- Datum: on the ground under the middle of a delivery robot; x forward, y left, z up.
- Job: the left upright of the body. It joins floor plate and top ring, and carries one side of the screen and the left shell.
- Floor plate: top at z 215, M5 nuts at x −90, 30, 140, y 154.
- Top ring: underside rises 9° forward; M5 nuts at (−41, 154, 708) and (109, 154, 731).
- Screen brackets: faces lean back 5°; M4 nuts at (182, 126, 410) and (158, 126, 689).
- Shell: M4 posts on the plane y 140 at (x, z) −70, 236; −22, 368; 50, 489. Sockets in 12 mm holes at −39, 678 and 134, 690 on y 140, and at 140, 230 on y 176.
- Lamp posts, M3: 140, 582 and 100, 544 on y 140.
- Cables: a bundle climbs on the inner side, tied at (x, z) −88, 320; −71, 458; −56, 570. The lamp's lead crosses to the outer side and is tied at 48, 525.
- Computers reach out to y 129.
- Load: 133 N up or down at the feet from a side push, plus 150 N of weight.
- 1,000 a year.

Most of the shell's fixings lie on y 140, so I put an upright sheet there and bend flanges to meet the other faces. Laser and press brake need no special tool, and the tilted faces cost only a bend line each.

- **Material:** 2 mm DC01 steel, zinc-plated. Common steel clinch nuts need sheet below 150 HB, and DC01 has at most 410 MPa tensile strength or about 120 HB. S355 is too hard for them: as thin sheet it has 510 to 680 MPa, about 150 to 200 HB. DC01's yield point of at least 140 MPa is ample for the 12 MPa at the feet.
- **Flanges:** foot and head turn outward by 22 mm. The front one turns inward and is 360 mm long; it carries the screen and stiffens the sheet against sideways bending.
- **Feet:** the screws lie 15 mm from the web's middle. A lift of 133 N gives 133 × 15 / (260 × 2² / 6) = 12 MPa in the flange.
- **Corner socket:** part of the foot runs on to y 176 and turns up as a tab 30 mm wide.
- **Windows:** two openings save about 0.7 kg. The diagonal left between them carries shell posts and lamp posts.
- **Fixings:** posts get clinch nuts, since 2 mm is too thin to tap. Slots for cable ties follow the rear edge, and one more pair on the diagonal holds the lamp's lead.

CAD program (build123d, mm):

```python
"""Left frame."""

import functools
import math
from build123d import *

WALL = 3
TOP_Z, TOP_TILT = 782, 9  # a plane above the top ring, which falls toward the rear
BAR_LAMP, BAR_ANGLE = (120, 563), 44
SIDE_SCREWS = [(-70, 236), (-22, 368), (50, 489)]  # the shell's posts
SHELL_STUDS, CORNER_STUD = [(-39, 678), (134, 690)], (140, 230)  # ball studs hold the top and the lower front corner of each side shell
CLEAR = {3: 3.4, 4: 4.5, 5: 5.5, 6: 6.6, 10: 10.5}
NUT_HOLE = {3: 4.2, 4: 5.4, 5: 6.4}
DISPLAY_X = 191
DISPLAY_Z = 551
DISPLAY_LEAN = 5
LCD_MOUNTS = (-140, 140)
LCD_SEAT = 21
LCD_SCREWS = [(s * 126, v) for s in (1, -1) for v in LCD_MOUNTS]
PLATE_T = 3
SHEET_T = 2  # DC01, soft enough for clinch nuts
FLOOR_TOP = 215
LAMP_PITCH = 55
GROMMETS = {"large": (30, 24, 36, PLATE_T), "small": (20, 15, 25, PLATE_T), "stud": (12, 8, 16, SHEET_T)}
FRAME_Y = 140
FRAME_FLANGE = 22
FRAME_SCREW_Y = 154
FRAME_FEET, FRAME_HEADS, STUD_TAB_Y, STUD_TAB_W = (-90, 30, 140), (-52, 100), 176, 30
FRAME_WINDOWS = [[(-28, 258), (142, 258), (142, 510), (50, 420)], [(-52, 400), (25, 525), (115, 621), (115, 698), (-12, 678)]]
FRAME_TIES, RISER_ANGLE, LAMP_TIE = [(-88, 320), (-71, 458), (-56, 570)], 83, (48, 525)
LEDGE_W = 32
THROAT_H = 90
FLANGE_W = LEDGE_W - WALL - THROAT_H  # 3 above the top ring
RING_W = FLANGE_W - WALL  # top of the frame's ring
X, Y, Z = Vector(1, 0, 0), Vector(0, 1, 0), Vector(0, 0, 1)
SIDES = (1, -1)


def polar(radius, degrees, about=(0, 0)):
    return about[0] + radius * math.cos(math.radians(degrees)), about[1] + radius * math.sin(math.radians(degrees))


def level(z, tilt=0):
    """A plane at height z that rises toward the front."""
    return Plane((0, 0, z), X.rotate(Axis.Y, -tilt), Z.rotate(Axis.Y, -tilt))


def along(y):
    """The upright plane at y, drawn in (x, z); it faces -y."""
    return Plane.XZ.offset(-y)


TOP = level(TOP_Z, TOP_TILT)
DISPLAY = Plane((DISPLAY_X, 0, DISPLAY_Z), Y, X.rotate(Axis.Y, -DISPLAY_LEAN))
FRAME_SCREWS, RING_SCREWS = ([(x, s * FRAME_SCREW_Y) for s in SIDES for x in row] for row in (FRAME_FEET, FRAME_HEADS))
LAMP_HOLES = [(i * LAMP_PITCH / 2, 0) for i in SIDES]
BAR_LAMP_SCREWS = [polar(x, BAR_ANGLE, BAR_LAMP) for x, _ in LAMP_HOLES]


def holes(plane, points, diameter, reach=6):
    """Drills the piece in hand at these points of a plane, as far as reach to both sides."""
    with Locations(*[plane.location * Pos(*p) for p in points]):
        Cylinder(diameter / 2, 2 * reach, mode=Mode.SUBTRACT)


def tie_slots(plane, points, turn=0):
    """Two slots that leave a bridge for a cable tie; the bundle runs along the plane's x, or is turned from it."""
    with BuildSketch(plane) as slots:
        with Locations(*[Pos(*p) * Rot(0, 0, turn) for p in points]):
            with GridLocations(0, 10, 1, 2):
                SlotOverall(8, 3.5)
    extrude(slots.sketch, amount=4, both=True, mode=Mode.SUBTRACT)


def strip(plane, points, thickness, start, end):
    """Bent sheet: its centre line in a plane, from start to end along the plane's normal. The inside radius is one thickness."""
    line = [Vector(p) for p in points]
    normals = [Z.cross((b - a).normalized()) for a, b in zip(line, line[1:])]
    mitres = [(a + b) / (1 + a.dot(b)) * thickness / 2 for a, b in zip([normals[0], *normals], [*normals, normals[-1]])]
    right, left = ([p + m * side for p, m in zip(line, mitres)] for side in (-1, 1))
    with BuildPart() as sheet:
        with BuildSketch(plane.offset(start)) as section:
            Polygon(*right, *reversed(left), align=None)
            for k in range(1, len(line) - 1):
                inner, outer = (left, right) if normals[k - 1].cross(normals[k]).Z > 0 else (right, left)
                fillet(section.vertices().sort_by_distance(inner[k])[0], thickness)
                fillet(section.vertices().sort_by_distance(outer[k])[0], 2 * thickness)
        extrude(amount=end - start, dir=plane.z_dir)
    return sheet.part


@functools.cache
def make_left_frame():
    half, bend, web = SHEET_T / 2, 2 * SHEET_T, along(FRAME_Y)
    y, under, back, tab = FRAME_Y - half, RING_W - PLATE_T, -LCD_SEAT, CORNER_STUD[0] - STUD_TAB_W / 2
    corners = [DISPLAY.from_local_coords((0, v, back - bend)) for v in (-215, 165)] + [TOP.from_local_coords((u, 0, under - bend)) for u in (130, -75)]
    with BuildPart() as frame:
        with BuildSketch(web):
            Polygon((-120, FLOOR_TOP + bend), (165, FLOOR_TOP + bend), *[(p.X, p.Z) for p in corners], align=None)
        extrude(amount=SHEET_T)
        with BuildSketch(web) as windows:
            for window in FRAME_WINDOWS:
                Polygon(*window, align=None)
            fillet(windows.vertices(), 12)
        extrude(amount=SHEET_T, mode=Mode.SUBTRACT)
        add(strip(Plane.YZ, [(y, FLOOR_TOP + 10), (y, FLOOR_TOP + half), (FRAME_Y + FRAME_FLANGE, FLOOR_TOP + half)], SHEET_T, -105, tab))
        add(strip(Plane.YZ, [(y, FLOOR_TOP + 10), (y, FLOOR_TOP + half), (STUD_TAB_Y - half, FLOOR_TOP + half), (STUD_TAB_Y - half, CORNER_STUD[1] + 11)], SHEET_T, tab, tab + STUD_TAB_W))
        fillet(frame.edges().filter_by(Axis.Y).group_by(Axis.Y)[-1].group_by(Axis.Z)[-1], 8)
        add(strip(Plane(TOP.origin, Y, TOP.x_dir), [(y, under - 10), (y, under - half), (FRAME_Y + FRAME_FLANGE, under - half)], SHEET_T, -64, 118))
        add(strip(Plane(DISPLAY.origin, Y, -DISPLAY.y_dir), [(y, back - 10), (y, back - half), (FRAME_Y - FRAME_FLANGE, back - half)], SHEET_T, -155, 205))
        holes(level(FLOOR_TOP), FRAME_SCREWS, CLEAR[5])
        holes(TOP.offset(under), RING_SCREWS, CLEAR[5])
        holes(DISPLAY.offset(back), LCD_SCREWS, CLEAR[4])
        holes(web, SIDE_SCREWS, NUT_HOLE[4])
        holes(web, BAR_LAMP_SCREWS, NUT_HOLE[3])
        holes(web, SHELL_STUDS, GROMMETS["stud"][0])
        holes(along(STUD_TAB_Y), [CORNER_STUD], GROMMETS["stud"][0])
        tie_slots(web, FRAME_TIES, RISER_ANGLE)
        tie_slots(web, [LAMP_TIE], BAR_ANGLE)
    return frame.part


result = make_left_frame()
```
